- Holds three sauce nozzles over the cup in an ice cream kiosk.
- Datum: the wall's front face, level with the underside of the nozzles' collars.
- Nozzles: upright, in a row straight out from the wall at 59, 79 and 99 mm. Shank 8 mm, collar 14 mm.
- Wall: two M5 threads, 15 mm either side of the row and 26 mm below the datum.
- Load: 50 N up or down at the outermost nozzle, when an attendant pulls off a hose.
- Sauce splashes and wet wiping; food contact.
- Needed: 200 a year.

Pulling off a hose sets the thickness: 50 N at 99 mm gives 4.9 N m at the wall. A simple angle does the job, in 304 because sauce lands on it.

At 52 mm wide and 3 mm thick the bend has a section modulus of 78 mm³, so it sees 63 MPa. The section through the two wall holes sees up to 80 MPa, still well under yield. In 2 mm the bend would see 142 MPa and the nozzles would spring about three times as far.

The level leg runs 111 mm out and has three 8.2 mm holes for the shanks. The collars rest on its top face and are welded there. The other leg is folded down 38 mm along the wall, with two 5.5 mm holes. Below the nozzle level the screws stay clear of the hoses. It is laser-cut, bent once and tumbled.

The model, in FreeCAD:

```python
"""Sauce bracket. The origin is on the middle nozzle's axis, 78.6 mm in front of the wall and level with the brief's datum; x runs toward the wall, z up."""

import math
import FreeCAD as App
import Part
from FreeCAD import Vector

X = Vector(1, 0, 0)
Z = Vector(0, 0, 1)
CLEAR = {3: 3.4, 4: 4.5, 5: 5.5, 6: 6.6, 8: 9}


def polar(r, angle, z=0):
    return Vector(r * math.cos(math.radians(angle)), r * math.sin(math.radians(angle)), z)


def pair(v, about=0):
    return about - v, about + v


SKIN = 1.5
FACE = 430
WALL_X = FACE - SKIN
SWING = Vector(155, 0, 0)
REACH = 225
STATION = {"cups": 75, "spout": 0, "sauce": -30, "topping": -65, "pickup": -105}
SAUCE, SAUCE_T, NOZZLE_X, SAUCE_BOLTS = SWING + polar(REACH, STATION["sauce"], 1375), 3, (-20, 0, 20), [(y, -26) for y in pair(15)]


def holes(points, way, d, depth):
    return [Part.makeCylinder(d / 2, depth, p, way) for p in points]


def strip(corners, t, width, r=None):
    """A sheet folded once to a right angle: one face runs through the corners, wall end first, the metal lies inside the fold, r is the inside radius."""
    (back, low), (_, top), (front, _) = corners
    section = [(back, low), (back, top), (front, top), (front, top - t), (back - t, top - t), (back - t, low)]
    points = [Vector(x, -width / 2, z) for x, z in section]
    sheet = Part.Face(Part.makePolygon(points + points[:1])).extrude(Vector(0, width, 0))
    inside, outside = Vector(back - t, 0, top - t), Vector(back, 0, top)
    for corner, radius in ((inside, r or t), (outside, (r or t) + t)):
        sheet = sheet.makeFillet(radius, [e for e in sheet.Edges if e.CenterOfMass.distanceToPoint(corner) < 0.01])
    return sheet


back = WALL_X - SAUCE.x
part = strip([(back, -38), (back, 0), (NOZZLE_X[0] - 12, 0)], SAUCE_T, 2 * 26)
part = part.cut(holes([X * x for x in NOZZLE_X], -Z, 8.2, SAUCE_T))
part = part.cut(holes([Vector(back, y, z) for y, z in SAUCE_BOLTS], -X, CLEAR[5], SAUCE_T))

result = part
Part.show(result)
```
